The last piece of a robot's wrist: tools bolt to its front, and the final reducer turns it from behind.

- Front: ISO 9409-1-50-4-M6. Diameter 63 mm, centring recess 31.5 mm, four M6 threads on a 50 mm circle, one 6 mm dowel hole on the same circle.
- Back, 10 mm behind the front face: the reducer's output, with a centring bore of 24 mm, 3 mm deep, eight M4 threads 8 mm deep on a 44 mm circle, and a 4 mm hole at 22 mm radius, midway between two of these threads, for angular location.
- Nothing may stand out of the front face.
- Loads: 90 N m peak about the axis; 35 N m of bending from a 25 kg tool.
- Tools are changed often. Coolant and spatter are present.
- 400 a year.

Frequent tool changes wear threads and the centring recess, and only 10 mm of thickness is to be had. That speaks for steel, and 42CrMo4 is used as sold, already tempered.

The back has a spigot of 23.96 mm that centres the flange in the reducer. A 3 mm hole at 22 mm radius takes the shank of a locating pin, which sets the angle only and so doesn't fight the spigot.

The eight M4 heads are sunk 4.2 mm, just below the front face, with 5.8 mm of steel under them. At 90 N m each carries 90 / 0.022 / 8 = 0.5 kN, which a class 12.9 screw holds by friction. The two hole patterns are turned against each other, which leaves about 2.8 mm between a tool thread and the nearest counterbore. A small notch in the rim marks zero.

The flange is turned from both ends, then drilled. Blackening doesn't change the fits, but it keeps rust off only while it is oiled, so the flange is wiped with oil at each tool change.

The part in CadQuery (millimetres):

```python
"""Tool flange. z points out of the front face, which lies at z = 100; the back, on the reducer's output, is at z = 90."""

import math
import cadquery as cq

FLANGE_L = 100
CLEAR = {3: 3.4, 4: 4.5, 5: 5.5, 6: 6.6, 8: 9, 10: 11, 12: 13.5, 16: 18}
SINK = {3: 6.5, 4: 7.6, 5: 9.5, 6: 11, 8: 14.5, 10: 17.5}
POINT = 140  # carbide drills
PLAY = 0.04  # comes off every pilot's diameter
LEAD = 0.5  # lead-in chamfers
DIAMOND_PINS = {4: (3, 6, 5, 1), 6: (4, 8, 10, 1.5)}  # by the head: the shank's diameter and length, the head's length, and the width of its two lands
MARK_W = 3.6  # zero marks: on each axis a ridge or notch faces another across the joint
TOOL_D, TOOL_PCD, TOOL_RECESS, TOOL_T = 63, 50, 31.5, 10  # ISO 9409-1-50-4-M6
TOOL_SPIGOT, TOOL_BOLTS_PCD, TOOL_PIN = 24, 44, (22, 0)  # on the J6 reducer the spigot centres it and one diamond pin clocks it
OUT_FACE = FLANGE_L - TOOL_T

# (diameter, z)
TOOL_FLANGE = [(0, OUT_FACE - 2.5), (TOOL_SPIGOT - 1, OUT_FACE - 2.5), (TOOL_SPIGOT - PLAY, OUT_FACE - 2), (TOOL_SPIGOT - PLAY, OUT_FACE), (TOOL_D, OUT_FACE),
               (TOOL_D, FLANGE_L - LEAD), (TOOL_D - 1, FLANGE_L), (TOOL_RECESS + 1, FLANGE_L), (TOOL_RECESS, FLANGE_L - LEAD), (TOOL_RECESS, FLANGE_L - 6), (0, FLANGE_L - 6)]

flange = (
    cq.Workplane("XZ")
    .polyline([(d / 2, z) for d, z in TOOL_FLANGE])
    .close()
    .revolve(360, (0, 0, 0), (0, 1, 0))
)

top = cq.Workplane("XY", origin=(0, 0, FLANGE_L))

flange = (
    flange.copyWorkplane(top)
    # reducer screws
    .polarArray(TOOL_BOLTS_PCD / 2, 22.5, 360, 8)
    .cboreHole(CLEAR[4], SINK[4], 4.2)
    # reducer pin
    .pushPoints([TOOL_PIN])
    .hole(DIAMOND_PINS[4][0])
    # tool screws
    .polarArray(TOOL_PCD / 2, 45, 360, 4)
    .hole(6)
)

# tool dowel
dowel_d, dowel_depth = 6, 7
tip = dowel_d / 2 / math.tan(math.radians(POINT / 2))
dowel = (
    cq.Workplane("XZ", origin=(0, TOOL_PCD / 2, FLANGE_L))
    .polyline([(0, 0), (dowel_d / 2, 0), (dowel_d / 2, -dowel_depth), (0, -dowel_depth - tip)])
    .close()
    .revolve(360, (0, 0, 0), (0, 1, 0))
)

# zero mark
zero_notch = (
    cq.Workplane("XY", origin=(0, TOOL_D / 2 + 2, FLANGE_L))
    .rect(MARK_W, 6)
    .extrude(-3)
    .edges("|Z")
    .fillet(MARK_W / 2 - 0.05)
)

result = flange.cut(dowel).cut(zero_notch)
```
